A walking robot's battery needs a floor in the waist, between two upright frames that this part also ties together. Measured from midway between the hip shafts, the frames' inner faces are 19.25 mm ahead and 21.25 mm behind, each with M2 clearance holes at x ±28.5, z 26.5. The pack, 34 × 72 × 18 mm and 85 g, lies fore and aft on a 2 mm pad from 17.25 mm ahead of the datum. It passes out through a rear opening 41 mm wide, from z 17.6 to z 44. A strap 16 mm wide goes round pack and floor, centred 35 mm behind the datum. Hip servos reach up to z 10 and shoulder servos down to z 44. The frames' edges slope outward from x 42.5 at z 24 to x 49.25 at z 39, and the waist should be closed there. The robot falls over often. Yearly need: 1,000.

The pack is longer than the torso is deep, so the floor has to run out through the rear frame. I bend the tray from 1.5 mm aluminium 5052-H32 and put its top at z 19.5. With the pad and pack above it, 4.5 mm stays free under the shoulder servos.

A flat shelf 39 mm wide runs to 47 mm behind the datum, with 1 mm of play on each side in the opening. Notches 17 mm long narrow it to the pack's 34 mm, so the strap lies straight against both and cannot slide off. Four tabs, 11 mm wide, stand up against the frames. Their 3.6 mm holes take clinch nuts, 3 mm from the top edge. The two ends are bent up by 64 degrees to follow the slope of the waist and close it. Above their bends these walls are 39.7 mm wide, which leaves 0.4 mm at each frame; at the 34.5 mm of the bends they would stop 3 mm short of each. They run 21.5 mm up the slope, which takes them to z 39; with 17.5 mm they would end at z 35.4, 3.6 mm below the top of the slope. The tabs are bent before the ends.

The part in CadQuery (millimetres):

```python
"""Battery tray. Floor of the battery bay; its slanted ends close the waist, and four tabs with clinch nuts tie the two frames together.
It runs out through the rear frame as a shelf, notched for the strap."""

import math
import cadquery as cq

WIDTH = 190
SHEET = 1.5
SHEET_BEND = 2 * SHEET
EDGE_GAP = 0.4
CLINCH_HOLE = 3.6
SERVO_HEAD = 10
SERVO_TAIL = 30
SERVO_HALF = 10
HORN_SIDE, IDLER_SIDE = 19.25, 21.25  # the case's two faces from the middle of the joint
DISC_FACE = 25.5
YOKE_REACH = 25
HIP_X, SHOULDER_X, SHOULDER_Z = 32.5, WIDTH / 2 - SERVO_HALF - SHEET, 74
TORSO_HALF = SHOULDER_X - YOKE_REACH - DISC_FACE + HORN_SIDE
PELVIS_HALF, WAIST_Z, ARMPIT_Z = HIP_X + SERVO_HEAD, 24, SHOULDER_Z - SERVO_TAIL
TRAY_Z, TRAY_HALF, TRAY_WALL, TRAY_TAB, TRAY_HOLE = 19.5, 38, 21.5, (23, 34, 8.5), (28.5, 26.5)
SHELF_HALF = 19.5
SHELF_END = 47
BATTERY = (34, 72, 18)
STRAP_Y = 35
STRAP_WIDTH = 16


def bend(start, end, angle):
    """Bends the sheet up on the edge from start to end of its underside, outward to the edge's left.
    Gives the bend and the plane of the flange, with x along the edge and y = 0 where the bend ends."""
    a, b, up = cq.Vector(*start), cq.Vector(*end), cq.Vector(0, 0, 1)
    along = (b - a).normalized()
    out = up.cross(along)
    corner = (
        cq.Workplane(cq.Plane(origin=a, xDir=along, normal=along.cross(up)))
        .rect((b - a).Length, SHEET, centered=False)
        .revolve(angle, (0, SHEET_BEND), (1, SHEET_BEND))
    )
    sin, cos = math.sin(math.radians(angle)), math.cos(math.radians(angle))
    origin = a - along * a.dot(along) + out * (SHEET_BEND * sin) + up * (SHEET_BEND * (1 - cos))
    return corner, cq.Plane(origin=origin, xDir=along, normal=up * cos - out * sin)


def panel(plane, x0, x1, y1, radius=1):
    """The outline of a flange that starts at y = 0 and has round corners at y1."""
    return (
        cq.Workplane(plane)
        .moveTo(x0, 0)
        .lineTo(x1, 0)
        .lineTo(x1, y1 - radius)
        .tangentArcPoint((-radius, radius))
        .lineTo(x0 + radius, y1)
        .tangentArcPoint((-radius, -radius))
        .close()
    )


floor = TRAY_Z - SHEET
front, rear = SHEET_BEND - HORN_SIDE, IDLER_SIDE - SHEET_BEND
inner, outer, high = TRAY_TAB
waist = math.degrees(math.atan2(ARMPIT_Z - WAIST_Z, TORSO_HALF - PELVIS_HALF))

# shelf
half = [(TRAY_HALF, front), (TRAY_HALF, rear), (SHELF_HALF, rear), (SHELF_HALF, SHELF_END)]
tray = (
    cq.Workplane("XY", origin=(0, 0, floor))
    .polyline(half + [(-x, y) for x, y in reversed(half)])
    .close()
    .extrude(SHEET)
)
tray = (
    tray.edges("|Z")
    .edges(cq.selectors.BoxSelector((-SHELF_HALF - 1, rear - 1, floor - 1), (SHELF_HALF + 1, rear + 1, TRAY_Z + 1)))
    .fillet(1)
)
tray = tray.edges("|Z and >Y").fillet(1.5)
notches = (
    cq.Workplane("XY", origin=(0, 0, floor))
    .pushPoints([(SHELF_HALF, STRAP_Y), (-SHELF_HALF, STRAP_Y)])
    .rect(2 * SHELF_HALF - BATTERY[0], STRAP_WIDTH + 1)
    .extrude(SHEET)
)
tray = tray.cut(notches)

corner, flange = bend((TRAY_HALF, rear, floor), (TRAY_HALF, front, floor), round(waist))
# wider than its bend, to close the waist up to the frames
wall = panel(flange, EDGE_GAP - IDLER_SIDE, HORN_SIDE - EDGE_GAP, TRAY_WALL).extrude(SHEET)
folds = corner.union(wall)

for side, y in ((1, rear), (-1, front)):
    ends = sorted((side * inner, side * outer))
    corner, flange = bend((side * ends[0], y, floor), (side * ends[1], y, floor), 90)
    tab = (
        panel(flange, *ends, high)
        .moveTo(side * TRAY_HOLE[0], TRAY_HOLE[1] - TRAY_Z - SHEET)
        .circle(CLINCH_HOLE / 2)
        .extrude(SHEET)
    )
    folds = folds.union(corner).union(tab)

result = tray.union(folds).union(folds.mirror("YZ"))
```
